This piece hangs under the body of a 110 g quadcopter. It carries the battery and traps the inner ends of four lenses. Datum: craft centre, ground at z = 0, nose toward -y, millimetres.

- The body's flat underside is at z = 19.7, with 1.3 pilot holes, 5 deep, at (±20.7, ±9.5).
- Battery 44 × 30 × 6.2, swelling to 45 × 31 × 6.9. It goes in from the tail and comes out by hand, without tools. Stops on the body hold its front end at y = -21.1.
- The lens roots lie on the 45° diagonals from 25.2 outward, 13.8 wide, underside at z = 19.8. Support them from below, and back them on the side toward the craft's flank.
- In a fall the battery pushes with 9 N in any direction.
- Stay above z = 9, and ahead of y = 32, where the battery plug hangs.
- 60,000 a year.

The battery needs a latch that a finger can work at every change, so the piece is moulded in unfilled nylon with the spring built in. The tongue is 12 × 1.5 mm, and its catch stands 1.8 mm high, 15 mm from the root. Pressing it clear strains the root about 1.6 %, which glass-filled nylon would not take as often.

The trough is 31.1 mm wide at its floor and leaves 7.0 mm under the body, so a swollen cell still slides. Its mouth flares 0.6 mm a side. If a normal cell lifts to the roof, 1.0 mm of catch remains behind it. A window in the floor lets a thumb push the cell out.

Four ears reach out under the lens roots, 0.1 mm below them. Each has a cheek on the flank side, whose top edge stands about 0.3 mm off the lens. The screw pads are 1.7 mm thick, so a 5 mm screw gets 3.3 mm of thread in the body. Two skids, down to z = 11, are its lowest part and meet rough ground first; on the flat the craft stands on its four feet, 11 mm lower.

The model, in CadQuery:

```python
"""Lower frame."""

import math
import cadquery as cq

WALL = 1.1
PLAY = 0.1
CLEAR_D = 1.9
CHEEK_PLAY = 0.2
TUB_FOOT = 19.7
CRADLE_SCREWS = [(x, y) for x in (-20.7, 20.7) for y in (-9.5, 9.5)]
LENS = [(25.2, 6.9, 19.8), (33, 6.9, 19.8), (38, 6.7, 19.8), (48, 5.4, 19.9), (59, 4.2, 18.4), (78, 3.3, 13.5), (99.3, 2.95, 8.2)]
CRADLE_FOOT, CRADLE_FLOOR, CRADLE_HALF, CRADLE_ENDS, EAR_Z, EAR_END = 11.7, 12.7, 15.9, (-17.5, 23), 18.6, 33
CHEEK_START, CHEEK_TOP, SKID_X, SKID_H, EAR_PAD_Z, EAR_PAD_D = 24, 23.8, 12.2, 0.7, 18, 4.2
MOUTH_FLARE, MOUTH_ANGLE = 0.6, 30
CRADLE_WINDOW, CRADLE_WINDOW_Y = (15, 16), -5.5
BAY = (-21.1, 24.3)  # from the stops to the catch; it also takes a cell of 45 x 31 x 6.9
TONGUE_W, TONGUE_T, TONGUE_L, TONGUE_ROOT_RIB = 12, 1.5, 15, 5
CATCH_H, CATCH_LAND, CATCH_RAMP, CATCH_TAB = 1.8, 1, 20, 7


def slope(degrees):
    return math.tan(math.radians(degrees))


def level(z):
    return cq.Workplane("XY", origin=(0, 0, z))


def ear_outline():
    out = lambda u, v: ((u - v) / math.sqrt(2), (u + v) / math.sqrt(2))
    half = LENS[0][1] + CHEEK_PLAY + WALL
    return [(CRADLE_HALF, 5.5), (23, 6.8), out(CHEEK_START - PLAY, -half), out(EAR_END, -half), out(EAR_END, half), (CRADLE_HALF - 0.4, out(EAR_END, half)[1] - 2.2)]


def cradle_section(wall=0, flare=0):
    """The trough under the battery; with a wall, the room in it."""
    half = lambda z: CRADLE_HALF + WALL - wall + flare - (TUB_FOOT - z) * slope(3)
    foot, top = CRADLE_FLOOR if wall else CRADLE_FOOT, TUB_FOOT + wall
    corners = [(half(foot), foot), (half(top), top), (-half(top), top), (-half(foot), foot)]
    return cq.Sketch().polygon([*corners, corners[0]]).vertices("<Y").fillet(2 - wall).reset()


def cradle_room():
    """The battery's way, which flares at the mouth."""
    (front, back), past = CRADLE_ENDS, 15
    lead = MOUTH_FLARE / slope(MOUTH_ANGLE)
    throat, mouth = cradle_section(WALL), cradle_section(WALL, MOUTH_FLARE)
    at_mouth = cq.Workplane("XZ", origin=(0, back, 0))
    at_throat = cq.Workplane("XZ", origin=(0, back - lead, 0))
    lead_in = at_mouth.placeSketch(mouth, throat.moved(cq.Location(cq.Vector(0, 0, lead)))).loft(ruled=True)
    return (
        lead_in
        .union(at_throat.placeSketch(throat).extrude(back - front + past))
        .union(at_mouth.placeSketch(mouth).extrude(-past))
    )


half = LENS[0][1] + CHEEK_PLAY
ear = level(EAR_Z).polyline(ear_outline()).close().extrude(TUB_FOOT - EAR_Z)
# cheek beside the root of the lens
cheek = (
    level(TUB_FOOT)
    .moveTo(CHEEK_START, -half - WALL + PLAY)
    .rect(EAR_END - PLAY - CHEEK_START, WALL - PLAY, centered=False)
    .extrude(CHEEK_TOP - TUB_FOOT, taper=0.6)
    .rotate((0, 0, 0), (0, 0, 1), 45)
)
end_cheek = (
    level(TUB_FOOT)
    .moveTo(EAR_END - 1.4, half)
    .rect(1.4 - PLAY, WALL - PLAY, centered=False)
    .extrude(CHEEK_TOP - TUB_FOOT, taper=0.6)
    .rotate((0, 0, 0), (0, 0, 1), 45)
)
side_piece = ear.union(cheek).mirror("XZ", union=True).union(end_cheek)

cradle = (
    cq.Workplane("XZ", origin=(0, CRADLE_ENDS[1], 0))
    .placeSketch(cradle_section())
    .extrude(CRADLE_ENDS[1] - CRADLE_ENDS[0])
)
frame = side_piece.mirror("YZ", union=True).union(cradle).cut(cradle_room())

frame = frame.union(
    level(EAR_Z).pushPoints(CRADLE_SCREWS).circle(EAR_PAD_D / 2).extrude(EAR_PAD_Z - EAR_Z, taper=3)
).cut(
    level(EAR_PAD_Z).pushPoints(CRADLE_SCREWS).circle(CLEAR_D / 2 + 0.1).extrude(TUB_FOOT - EAR_PAD_Z)
)

# skids
skids = (
    cq.Sketch()
    .push([(side * SKID_X, sum(CRADLE_ENDS) / 2) for side in (-1, 1)])
    .rect(4, CRADLE_ENDS[1] - CRADLE_ENDS[0] - 2)
    .reset()
    .vertices()
    .fillet(1)
    .reset()
)
frame = frame.union(level(CRADLE_FOOT).placeSketch(skids).extrude(-SKID_H, taper=30))

# a window for the thumb, and a sprung tongue on a cross rib, whose catch stands behind the battery until a finger presses its tab down
back, under = BAY[1], CRADLE_FLOOR - TONGUE_T
root, end, top = back - TONGUE_L, back + CATCH_TAB, CRADLE_FLOOR + CATCH_H
rib = (
    level(under)
    .center(0, root - TONGUE_ROOT_RIB / 2)
    .rect(2 * SKID_X, TONGUE_ROOT_RIB)
    .extrude(CRADLE_FOOT - under)
)
window = (
    level(CRADLE_FOOT)
    .center(0, CRADLE_WINDOW_Y)
    .rect(*CRADLE_WINDOW)
    .extrude(CRADLE_FLOOR - CRADLE_FOOT)
    .edges("|Z")
    .fillet(3)
)
slits = (
    level(CRADLE_FOOT)
    .pushPoints([(side * (TONGUE_W / 2 + 0.7), (root + end) / 2) for side in (-1, 1)])
    .rect(1.4, end - root)
    .extrude(CRADLE_FLOOR - CRADLE_FOOT)
    .edges("|Z")
    .fillet(0.5)
)
tongue = (
    cq.Workplane("YZ")
    .polyline([
        (root, under), (end, under), (end, CRADLE_FLOOR), (back + CATCH_LAND + CATCH_H / slope(CATCH_RAMP), CRADLE_FLOOR),
        (back + CATCH_LAND, top), (back, top), (back, CRADLE_FLOOR), (root, CRADLE_FLOOR),
    ])
    .close()
    .extrude(TONGUE_W / 2, both=True)
)
frame = frame.union(rib).cut(window).cut(slits).union(tongue)

result = frame
```
